Inside the opening of a robot's spinning shell, a fixed platform carries a guide roller and three electrical units. Platform and units must stay within 190 mm of the spindle axis; the roller's 140 mm tyre stands 1 mm clear of the shell's inner ring, whose bore is 390 mm. The platform sits on a shoulder round a 45 mm spindle neck, held from above by three M6 screws at 43.5 mm radius, the first at 90°, and takes the roller's M10 bolt at 124 mm radius and 74°, adjustable by 1 mm each way, with 1 kN pushing inwards 31 mm above the platform's mid-plane. From the axis, pairs of M4 screws are centred at (-95, 92), 92 mm apart and turned 20°; at (142, 48), 42 mm apart and turned 110°; and at (124, -40), 68 mm apart and turned -18°. An 8 mm hexagon key drops through at 68 mm radius and 315°, a fixed 5.5 mm cable rises beside the neck at 180°, and one platform is made a year.

The loads and screws lie in separate directions, so I use a 98 mm radius disc with an arm to each unit, rather than a full plate. It is laser-cut from 6 mm 6061-T6, which is thick enough to tap for M4 and M6 directly, so those screws need no nuts.

The roller's arm is 60 mm wide. Its push bends the arm with 1,000 × 31 = 31 N m. Across the bolt slot, 49.6 mm of width remains, and the stress is 31,000 / 298 mm³ = 104 MPa. The slot is 10.4 mm wide and gives 1.5 mm of travel each way to set the roller's gap.

A 16 mm slot runs from the bore to the edge at 180°. The platform can therefore lift off the neck while the cable stays in place. The bore is 45.4 mm, a loose fit with 0.2 mm all round the neck, and a 10 mm hole lets the key pass, which is 9.2 mm across its corners.

The model, in OpenSCAD:

```openscad
// Top deck. Slotted, so that it lifts off and leaves the unplugged loom behind.

$fn = 96;

RING_BORE = 390;
SPINDLE_NECK_D = 45;
LOOM_SLOT = 16;
LOOM_IN_ANGLE = 180;
LOCK_R = 68;
LOCK_ANGLE = 315;
LOCK_D = 10;
EAR = 6;
TOP_DECK_T = 6;
TOP_DECK_R = 98;
COLLAR_SCREW_R = 43.5;
COLLAR_SCREW_ANGLE = 90;
STEADY_D = 140;
STEADY_ANGLE = 74;
STEADY_R = (RING_BORE - STEADY_D) / 2 - 1;  // the tyre stands 1 clear of the inner ring, and meets it when a blow tilts the shell
RECEIVER = [80, 64, 49];
LAMP = [30, 30, 34];
RADIO_SWITCH = [56, 24, 18];
// x, y, turn
RECEIVER_PLACE = [-95, 92, 20];
LAMP_PLACE = [142, 48, 110];
RADIO_SWITCH_PLACE = [124, -40, -18];

DECK_UNITS = [[RECEIVER, RECEIVER_PLACE], [LAMP, LAMP_PLACE], [RADIO_SWITCH, RADIO_SWITCH_PLACE]];

function polar(r, angle) = [r * cos(angle), r * sin(angle)];

module standing(place) {
    translate([place[0], place[1]]) rotate(place[2]) children();
}

// Where the two screws of a unit lie on the platform.
module ears(size, place, reach = EAR) {
    standing(place)
        for (side = [-1, 1])
            translate([side * (size[0] / 2 + reach), 0]) children();
}

module rounded_rectangle(width, height, r) {
    offset(r = r) square([width - 2 * r, height - 2 * r], center = true);
}

// An arm from the spindle out to a place.
module arm(place, width) {
    hull() {
        circle(d = width);
        translate([place[0], place[1]]) circle(d = width);
    }
}

linear_extrude(TOP_DECK_T)
difference() {
    union() {
        circle(TOP_DECK_R, $fn = 360);
        arm(polar(STEADY_R, STEADY_ANGLE), 60);
        arm(RECEIVER_PLACE, 28);
        arm(LAMP_PLACE, 28);
        for (unit = DECK_UNITS)
            standing(unit[1])
                rounded_rectangle(unit[0][0] + 4 * EAR + 4, min(unit[0][1] + 4, 56), 8);
    }

    // sets the steady wheel's gap
    hull()
        for (shift = [-1.5, 1.5])
            translate(polar(STEADY_R + shift, STEADY_ANGLE)) circle(d = 10.4);

    rotate(LOOM_IN_ANGLE)
        translate([0, -LOOM_SLOT / 2]) square([2 * TOP_DECK_R, LOOM_SLOT]);

    circle(SPINDLE_NECK_D / 2 + 0.2);
    translate(polar(LOCK_R, LOCK_ANGLE)) circle(d = LOCK_D);
    for (k = [0:2])
        translate(polar(COLLAR_SCREW_R, COLLAR_SCREW_ANGLE + 120 * k)) circle(3);
    for (unit = DECK_UNITS)
        ears(unit[0], unit[1]) circle(2);
}
```
